- Job: carry leads along the underside of a frame beam on a spraying drone and protect them from knocks and spray.
- Beam: 30 mm wide and 405 mm long, with a flat underside whose long edges are rounded to 2 mm. It slopes down toward its front end by 10°. Measured from its front end, the leads bend away at 38 mm and at 352 mm.
- Fixing: two flush M4 rivet nuts on the centre line of the beam's underside, 85 mm and 245 mm from its front end.
- Leads, at most: two power leads of 7 mm, one on each side of the beam's centre line, and thinner leads of 6, 4 and 3 mm.
- The duct must not stand out beyond the beam's sides.
- It carries only the leads' weight, with vibration from the rotors.
- The leads are laid in before the duct is closed.
- Two for each aircraft, 800 a year.

Since the beam is flat, it can serve as the lid. The duct is then two open channels side by side, and leads can be laid in without threading them through.

Each channel is 7.8 mm wide and 16.5 mm deep inside. That takes a 7 mm power lead with the 6 mm lead under it, or with the 4 and 3 mm leads side by side. Walls of 1.5 mm bring the section to 30 x 18 mm, flush with the beam. The outer walls lie under the beam's rounded edges, which leave a slit along each channel, 0.06 mm as drawn and up to a few tenths with an extrusion's tolerance. That is too narrow for any lead and stops direct spray, but liquid running down the beam's side can creep in. It wets only the leads' sheaths, and runs down the slope and out at the duct's open front end.

An 8.4 mm groove between the channels takes the heads of two M4 screws, 7.6 mm across. The screws pass through the web at the groove's top and never meet a lead.

The section is constant, so it is extruded in PVC, sawn to 290 mm and drilled twice. That length stops 12 mm short of each bend in the leads.

The model, in CadQuery:

```python
"""Cable duct. y runs toward the beam's rear, from 105 mm behind its front end; z = 0 is the beam's underside."""

import cadquery as cq

CLEAR = {3: 3.4, 4: 4.5, 5: 5.5, 6: 6.6, 8: 9}
DUCT_FROM, DUCT_TO, DUCT_W, DUCT_H, DUCT_WALL, DUCT_SCREWS = -55, 235, 30, 18, 1.5, (-20, 140)


def both(half):
    """An outline from its +x half."""
    return [*half, *[(-x, z) for x, z in half[::-1]]]


DUCT_GAP = 4.2  # half the room for the screws between the two channels
DUCT_SECTION = both([(DUCT_GAP + DUCT_WALL, 0), (DUCT_GAP + DUCT_WALL, DUCT_WALL - DUCT_H), (DUCT_W / 2 - DUCT_WALL, DUCT_WALL - DUCT_H),
                     (DUCT_W / 2 - DUCT_WALL, 0), (DUCT_W / 2, 0),
                     (DUCT_W / 2, -DUCT_H), (DUCT_GAP, -DUCT_H), (DUCT_GAP, -DUCT_WALL)])

duct = (
    cq.Workplane("XZ", origin=(0, DUCT_TO, 0))
    .polyline(DUCT_SECTION)
    .close()
    .extrude(DUCT_TO - DUCT_FROM)
    .copyWorkplane(cq.Workplane("XY"))
    .pushPoints([(0, v) for v in DUCT_SCREWS])
    .hole(CLEAR[4])
)

result = duct
```
